The foot support of a leg brace adjusts to the patient's foot by sliding along a pair of parallel rails, 100 mm apart. Design one rail.

Positions along the rail, from a common datum, mm:
- Heel bar, fixed, 194 to 236: holds the rail's end in a blind bore that stops at 220.
- Support bar, fixed, 93 to 117: steadies the rail.
- Sliding toe bar, 14 wide: its middle moves between 29 and 84.
- Sliding clamp bar, 18 wide, between the support bar and the heel bar; a thumb screw presses on the rail to lock it.
- Sole plate, screwed to both sliding bars: its toe end lies 54 past the toe bar's middle, toward the datum, so at 30 in the shortest setting.
- Load: with the toe bar fully out, a patient's push brings 100 N across each rail there.
- It must slide smoothly by hand and stand sweat and disinfectant.

80 are needed a year.

Worst is the toe bar fully out: 100 N acts 64 mm from the support bar's edge, or 6.4 N m. In an 8 mm rod that gives 6,400 / 50.3 = 127 MPa, which stainless 304 carries. A 6 mm rod would see about 300 MPa and stay bent.

The rail is a plain round bar, so any length of it is a sliding surface and the clamp screw can bite anywhere. Ground bar comes straight and to size; it only has to be cut, faced and polished.

It runs from 22 to 220, 198 mm in all. One end fills the heel bar's bore for 26 mm. The other ends flush with the toe bar at full travel, so nothing sticks out there. At the shortest setting it passes the sole plate's end by 8 mm. A 1 mm chamfer at each end lets the bars slip on without scraping.

The part in OpenSCAD (millimetres):

```openscad
// Foot rail.

$fn = 96;

RAIL_D = 8;
RAIL_FROM = 22;
RAIL_TO = 220;
RAIL_EDGE = 1;

module foot_rail() {
    rotate_extrude()
        polygon([
            [0, RAIL_FROM],
            [RAIL_D / 2 - RAIL_EDGE, RAIL_FROM],
            [RAIL_D / 2, RAIL_FROM + RAIL_EDGE],
            [RAIL_D / 2, RAIL_TO - RAIL_EDGE],
            [RAIL_D / 2 - RAIL_EDGE, RAIL_TO],
            [0, RAIL_TO]
        ]);
}

foot_rail();
```
